This barrel joins the gear, motor and rear bearing of a hollow servo joint. Heights run forward from its rear face.
- Front face at 42 mm: takes twelve M3 screws on 84 mm, every 30° from 0°, and a 2 mm dowel there at 45°. The gear plate has a 78 mm pilot, 1.5 mm long.
- Steel stator, 78 mm across, from 26 to 40 mm; tight at 1.6 N m and 60 K of warming. Its winding and thermistor reach back to 20.9 mm within 73 mm diameter.
- Bearing carrier: 78 mm pilot, seated at 11 mm, four M2.5 on 72 mm from 12°, 2 mm dowel at radius 36 mm, 225°. A 65 mm brake passes forward of it.
- Rear cover: 78 mm pilot, four M2.5 on 83 mm from 45°, 2 mm dowel at radius 41.5 mm, 232°.
- Leads pass at radius 35 mm: the brake's two at 49°, the thermistor's two at 67°, the motor's three from 115° to 129°.
- Outside 90 mm at most; 1,500 a year.

Three neighbours centre on 78 mm, so one tube with a 78 mm bore and 90 mm outside does most of the work. It is turned from 6061, which carries the stator's heat outward and needs no casting tool.

The stator seat is 0.09 mm under size, for shrinking. Aluminium outgrows steel by 11 × 10⁻⁶ × 78 = 0.00086 mm per kelvin, so 60 K takes 0.05 mm and leaves 0.04 mm of grip. Behind the seat the bore narrows to 75 mm, which stops the stator and clears its winding.

A rib from 11 to 19 mm gives the carrier its seat, its threads and its dowel hole. Its 66 mm bore leaves 0.5 mm around the brake. Two slots at 58° and 122°, 16 mm wide and reaching to radius 37.5 mm, let the leads through it.

The 6 mm wall leaves 1.5 mm of metal on each side of the M3 threads, which are 8 mm deep.

CAD program (build123d, mm):

```python
"""Motor housing."""

import math
from build123d import *

def polar(r, angle):
    return r * math.cos(math.radians(angle)), r * math.sin(math.radians(angle))


def circle(d, count, first=0):
    """Evenly spaced places on a bolt circle."""
    return [polar(d / 2, first + 360 * k / count) for k in range(count)]


BARREL_D = 90
COVER_H = 10.5
HOUSING_H = 42
HOUSING_Z = COVER_H
PLATE_Z = HOUSING_Z + HOUSING_H
SEAM = 0.15
LEAD = 0.3
SHRINK = 0.09
PITCH = {2: 0.4, 2.5: 0.45, 3: 0.5}
DOWEL_D = 2
DOWEL_SLIP_D = 2.03
DOWEL_DRILL_D = 1.85
DOWEL_DEPTH = 3.2
FIXED_PCD = 84
HOUSING_THREAD = 8
FIXED_HOLES = circle(FIXED_PCD, 12)
PLATE_DOWEL = [polar(FIXED_PCD / 2, 45)]
CARRIER_Z = HOUSING_Z + 11
STATOR_D = 78
STACK_H = 14
STATOR_Z = PLATE_Z - 16
WINDING_ROOM_D, RIB_D, RIB_H = 75, 66, 8
BRAKE_LEAD_AT = 49
CARRIER_SCREWS = circle(72, 4, 12)
CARRIER_DOWEL = [polar(36, 225)]
RIB_DOWEL_DEPTH = DOWEL_DEPTH + 1
SENSOR_LEAD_AT = 67
WAYS_AT = [122, (BRAKE_LEAD_AT + SENSOR_LEAD_AT) / 2]
WAY_W = 16
WAY_CORNER = 2.2
WAY_R = 35
WAY_OUTER_R = 37.5
COVER_AT = 45
COVER_PCD = 83
COVER_THREAD = 6
COVER_SCREWS, COVER_DOWEL = circle(COVER_PCD, 4, COVER_AT), [polar(COVER_PCD / 2, COVER_AT + 187)]
HOUSING = [
    (STATOR_D, HOUSING_Z, LEAD), (BARREL_D, HOUSING_Z, SEAM), (BARREL_D, PLATE_Z, LEAD), (STATOR_D, PLATE_Z, LEAD), (STATOR_D, STATOR_Z + STACK_H + 0.5),
    (STATOR_D - SHRINK, STATOR_Z + STACK_H), (STATOR_D - SHRINK, STATOR_Z), (WINDING_ROOM_D, STATOR_Z),
    (WINDING_ROOM_D, CARRIER_Z + RIB_H), (RIB_D, CARRIER_Z + RIB_H, LEAD), (RIB_D, CARRIER_Z, LEAD), (STATOR_D, CARRIER_Z)]
UP = (Align.CENTER, Align.CENTER, Align.MIN)


def section(outline, zero=0):
    """The half section of a turned piece whose origin lies at the level zero."""
    with BuildSketch() as half:
        Polygon(*[(d / 2, z - zero) for d, z, *_ in outline], align=None)
        for d, z, size in (corner for corner in outline if len(corner) == 3):
            vertex = half.vertices().sort_by_distance((d / 2, z - zero))[0]
            chamfer(vertex, size) if size > 0 else fillet(vertex, -size)
    return Plane.XZ * half.sketch


def bore(places, d, z, depth):
    """Holes from the face z: downward, or upward if the depth is negative."""
    with Locations([(x, y, min(z, z - depth)) for x, y in places]):
        Cylinder(d / 2, abs(depth), align=UP, mode=Mode.SUBTRACT)


def tapped(places, size, z, depth):
    """Blind threads, drilled two pitches deeper."""
    bore(places, size, z, depth)
    bore(places, size - PITCH[size], z, depth + math.copysign(2 * PITCH[size], depth))


def reamed(places, d, z, depth):
    """Blind dowel holes, drilled half a millimetre deeper."""
    bore(places, d, z, depth)
    bore(places, DOWEL_DRILL_D, z, depth + math.copysign(0.5, depth))


def ways(inner, outer, angles=WAYS_AT):
    """Slots for the leads, between two radii."""
    with BuildSketch() as slots:
        with Locations([Location(polar((inner + outer) / 2, at), at) for at in angles]):
            RectangleRounded(outer - inner, WAY_W, WAY_CORNER)
    return slots.sketch


def housing_ways():
    with BuildSketch() as slots:
        add(ways(RIB_D / 2 - 8, WAY_OUTER_R + 8))
        Circle(WAY_OUTER_R, mode=Mode.INTERSECT)
        fillet([v for v in slots.vertices() if math.hypot(v.X, v.Y) > WAY_R], WAY_CORNER)
    return slots.sketch


rib = CARRIER_Z - HOUSING_Z
with BuildPart() as housing:
    revolve(section(HOUSING, HOUSING_Z))
    tapped(FIXED_HOLES, 3, HOUSING_H, HOUSING_THREAD)
    reamed(PLATE_DOWEL, DOWEL_SLIP_D, HOUSING_H, DOWEL_DEPTH)
    tapped(COVER_SCREWS, 2.5, 0, -COVER_THREAD)
    reamed(COVER_DOWEL, DOWEL_D, 0, -DOWEL_DEPTH)
    bore(CARRIER_SCREWS, 2.5, rib, -RIB_H)
    reamed(CARRIER_DOWEL, DOWEL_D, rib, -RIB_DOWEL_DEPTH)
    extrude(Pos(0, 0, rib) * housing_ways(), RIB_H, mode=Mode.SUBTRACT)

result = housing.part
```
